- Joins the drive of a bottle-top burette to its valve block. Undone by hand, it frees drive and pump cylinder for cleaning.
- Datum: top rim of the valve block, up positive, all on one vertical axis.
- Block: M32 x 1.5 male thread from the rim down to -9 mm, in soft PTFE.
- Drive frame: a sleeve 27.5 mm across with a flange 30 mm across at its foot, whose upper side lies at 2 mm. Lugs keep the frame from turning. The part goes on from the sleeve's top, before the motor is fitted.
- Room: a fixed shell ends at -11.2 mm below, and the drive's housing begins at 5.5 mm above.
- Load: the pump's thrust lifts the frame with up to 42 N at each delivery.
- Splashes of reagent, 10 to 30 °C.
- Volume: 1,500 a year.

The frame can't turn, so a loose ring has to do the pulling. It screws onto the block, and an inward web presses the flange down.

The web is 2.5 mm thick with a 27.8 mm hole, which slides over the sleeve but holds the 30 mm flange. They overlap on about 100 mm², so 42 N adds only 0.4 MPa. The thread engages for about 8 mm, or five turns, which spreads the load in the soft PTFE.

PP resists the splashes, and an unscrewing core forms the thread in the mould.

The ring runs from -9.5 to 4.5 mm. That leaves 1.7 mm to the shell below and 1 mm to the housing above, so it touches neither as it tightens.

Fingers can reach only its side. That is 36.6 mm across and has 24 flutes, a little over 0.5 mm deep, below a plain band of 1.5 mm at the top. At least 1.5 mm of wall remains between flutes and thread.

CAD program (OpenSCAD, mm):

```openscad
// Union ring. z = 0 lies 47.5 mm below the valve block's top rim, up positive.

$fn = 192;

DRAFT = 0.75;
BLOCK_D = 32;
BLOCK_TOP = 47.5;
UNION_Z = [38, 52];
UNION_D = 36.6;
UNION_FLUTES = 24;
UNION_BAND = 1.5;
FRAME_D = 27.5;
FRAME_FLANGE = [30, 2];
eps = 0.01;

// A pin along z, d across at its start, that narrows toward its end by the draft.
module peg(d, start, end, draft = 0) {
    length = abs(end - start);
    translate([0, 0, start])
        rotate([end < start ? 180 : 0, 0, 0])
            cylinder(h = length, r1 = d / 2, r2 = d / 2 - length * tan(draft));
}

// An outline of (r, z) turned about z, round a plain bore.
module spun(outline, bore = 0) {
    rotate_extrude()
        polygon(concat(
            [[bore / 2, outline[0][1]]],
            outline,
            [[bore / 2, outline[len(outline) - 1][1]]]
        ));
}

low = UNION_Z[0];
high = UNION_Z[1];
band = high - UNION_BAND;

difference() {
    spun([
        [UNION_D / 2 - 0.2, low],
        [UNION_D / 2, band],
        [UNION_D / 2 - 0.1, high - 0.7],
        [UNION_D / 2 - 0.8, high]
    ], FRAME_D + 0.3);

    for (i = [0 : UNION_FLUTES - 1])
        rotate([0, 0, (i + 0.5) * 360 / UNION_FLUTES])
            translate([UNION_D / 2 + 0.45, 0, 0])
                peg(2, band, low - eps, -DRAFT);

    peg(BLOCK_D, low - eps, BLOCK_TOP + FRAME_FLANGE[1]);
}
```
